A nail clipper needs 300,000 lower jaws a year, each the lower cutting edge and half of the spring that reopens the clipper. With x running back from the corners of the edge, it meets an upper edge 11.6 mm wide on a concave 20 mm radius, 2.1 mm above its inner face; the upper jaw lies flat on it behind x = 60, joined by one 6 mm spot weld at x = 70 and located by a 2.5 mm pin at x = 64.5, and a 4 mm post turns in it at x = 7.8, its head pulling up with 350 N while the edge takes about 230 N. A plastic catcher slides on from the tail: its walls stand 7.15 mm from the centreline at x = 0 and 6.3 mm at its end wall, x = 77.3, two ribs reach over the tail from x = 75.1, and a pocket in each wall, 7.65 mm from the centreline from x = 6 to 7.8, with flanks at 45° in front and 25° behind, must hold the jaw; all of it gets wet.

Edge and spring in one piece call for hardened stainless: 420 strip, 1.7 mm thick, blanked, pressed, welded to the upper jaw while soft, and only then hardened and tempered to 50 HRC as a pair, as a weld made in hardened 420 would stay brittle. At the root, where the jaw is 12.7 mm wide, the hard press gives (350 × 52.2 − 230 × 60) / 6.1 ≈ 730 MPa, about half of yield.

The front is turned up at 35° into a lip 2.1 mm high, on an inner radius of 2.55 mm, 1.5 thicknesses, and ground to a 37° wedge. The edge follows the 20 mm radius.

A 4.3 mm hole leaves the post 0.15 mm all round. The sides taper by 0.59° each from the ears to the tail, staying 0.1 to 0.2 mm inside the catcher's walls. Small ears reach 7.6 mm from the centreline to sit in the pockets, with flanks at the pockets' angles. The jaw is 77 mm long, so its tail passes under the ribs and stops 0.3 mm short of the end wall. The pilot hole takes the locating pin.

The part in FreeCAD (millimetres):

```python
"""Lower jaw."""

import FreeCAD as App
import Part
from FreeCAD import Vector
from math import cos, radians, sin, sqrt, tan

STRIP = 1.7
LOWER_L = 77
TAIL_R = 5
PILOT_X, PILOT_D = 64.5, 2.5  # a pin through both tails and two cheeks at the shoulders line the jaws up for welding and grinding
JAW_W, EDGE_W, SHOULDER_X = 13.8, 11.6, 4.8
EDGE_R = 20  # the edge is concave in plan, and the knee of the lip follows the same curve
LIP_H, LIP_ANGLE, WEDGE, BEND_R = 2.1, 35, 37, 1.5 * STRIP
LOWER_HOLE = 4.3
EAR_X, EAR_L, EAR_Y, EAR_R = 6, 1.8, 7.6, 0.3  # the lower jaw's ears snap into the walls of the catcher
EAR_CATCH, EAR_RAMP = 45, 25  # the ears' front and rear flanks
POST_X = 7.8
POST_D = 4
DRAFT = 0.55  # catcher and jaws taper to the tail


def step(point, length, angle):
    return point[0] + length * cos(radians(angle)), point[1] + length * sin(radians(angle))


def both_sides(points):
    return [(x, -y) for x, y in points] + points[::-1]


def jaw_half(x):
    return JAW_W / 2 - (x - SHOULDER_X) * tan(radians(DRAFT))


EDGE_AXIS = Vector(-sqrt(EDGE_R**2 - EDGE_W**2 / 4), 0, 0)


def ear():
    """The corners of an ear in plan."""
    catch, ramp = ((EAR_Y - JAW_W / 2) / tan(radians(angle)) for angle in (EAR_CATCH, EAR_RAMP))
    return [(EAR_X - catch, JAW_W / 2), (EAR_X, EAR_Y), (EAR_X + EAR_L, EAR_Y), (EAR_X + EAR_L + ramp, JAW_W / 2)]


def jaw_outline(ahead, length):
    """The corners (x, y) of one side of a jaw, from a point ahead of the edge to the tail."""
    return [(-ahead, EDGE_W / 2 - ahead * (JAW_W - EDGE_W) / 2 / SHOULDER_X), *ear(), (length, jaw_half(length))]


def formed_strip():
    """A jaw before it is trimmed: inner face on z = 0, lip up."""
    edge = (EDGE_R, LIP_H)
    heel = step(edge, STRIP / sin(radians(WEDGE)), -LIP_ANGLE - WEDGE)
    knee_in = (EDGE_R + LIP_H / tan(radians(LIP_ANGLE)), 0)
    bend = (knee_in[0] + BEND_R * tan(radians(LIP_ANGLE / 2)), BEND_R)
    back = EDGE_R + POST_X + POST_D

    def place(points):
        return [EDGE_AXIS + Vector(0, -r, z) for r, z in points]

    # each arc runs from the lip to the leaf
    angles = (-90 - LIP_ANGLE, -90 - LIP_ANGLE / 2, -90)
    arc_in = [step(bend, BEND_R, angle) for angle in angles]
    arc_out = [step(bend, BEND_R + STRIP, angle) for angle in angles]
    lip = Part.Wire([
        Part.makePolygon(place([arc_in[0], edge, heel, arc_out[0]])),
        Part.Arc(*place(arc_out)).toShape(),
        Part.makePolygon(place([arc_out[-1], (back, -STRIP), (back, 0), arc_in[-1]])),
        Part.Arc(*place(arc_in)).toShape(),
    ])
    leaf = Part.makeBox(LOWER_L, 2 * JAW_W, STRIP, Vector(POST_X, -JAW_W, -STRIP))
    return Part.Face(lip).revolve(EDGE_AXIS, Vector(0, 0, 1), 180).fuse(leaf).removeSplitter()


def upright_edges(shape, x_min, x_max):
    """The vertical edges of the outline between two x positions."""
    return [
        e for e in shape.Edges
        if abs(e.CenterOfMass.z) < 1 and x_min < e.CenterOfMass.x < x_max
    ]


corners = [Vector(x, y, -JAW_W) for x, y in both_sides(jaw_outline(STRIP, LOWER_L))]
outline = Part.Face(Part.makePolygon(corners + corners[:1])).extrude(Vector(0, 0, 2 * JAW_W))
outline = outline.makeFillet(EAR_R, upright_edges(outline, 0, LOWER_L / 2))
outline = outline.makeFillet(TAIL_R, upright_edges(outline, LOWER_L - 1, LOWER_L + 1))

result = formed_strip().common(outline)
for x, diameter in ((POST_X, LOWER_HOLE), (PILOT_X, PILOT_D)):
    result = result.cut(Part.makeCylinder(diameter / 2, LIP_H + 2 * STRIP, Vector(x, 0, -2 * STRIP)))
result = result.removeSplitter()

Part.show(result)
```
